Needed: a removable closure for an opening in the side of a robot's hollow arm. It also carries the clamp that holds the cables inside.

From the opening's middle:
- The opening is 44 long and 22 high, with 10 mm corners, in a flat painted wall.
- Four M5 threads in the wall at (±30, ±15).
- A 9.5 mm thick steel plate stands edge-on behind it, in the opening. Its edge has two M5 threads at (±8, 0) and touches the closure's inner face.
- The clamp on that plate sits 42 mm deep; a fitter may tug the cables lengthwise with 100 N.
- A sunk sign field starts 49 mm ahead.
- Dusty hall; bare hands take it off.
- 150 a year.

A flat piece of sheet covers the opening. At 80 × 48 mm it overlaps by 18 mm at the ends and 13 mm above and below, which puts the four wall screws well inside its edge. It stops 9 mm short of the sign field.

The tug bends the sheet. It turns the inner plate with 100 N × 42 mm = 4.2 N m, half of it going into the sheet on either side. In 2.66 mm mild steel, across a row with one screw hole, that is about 40 MPa, far below yield.

All six holes are 5.5 mm clearance for M5, so the fitter can shift the clamp slightly before tightening. The 11 mm corners leave nothing sharp. It is laser-cut, tumbled to take the burr off for bare hands, and painted black.

CAD program (CadQuery, mm):

```python
"""Cable hatch."""

import cadquery as cq

CLEAR = {3: 3.4, 4: 4.5, 5: 5.5, 6: 6.6, 8: 9, 10: 11, 12: 13.5, 16: 17.5, 20: 22}

HATCH_SCREWS = [(30, 15), (-30, 15), (-30, -15), (30, -15)]
SHEET = 2.66
TONGUE_SCREWS = [(-8, 0), (8, 0)]

result = (
    cq.Workplane("XY")
    .rect(80, 48)
    .extrude(SHEET)
    .edges("|Z")
    .fillet(11)
    .faces(">Z")
    .workplane(origin=(0, 0, SHEET))
    .pushPoints(HATCH_SCREWS + TONGUE_SCREWS)
    .hole(CLEAR[5])
)
```
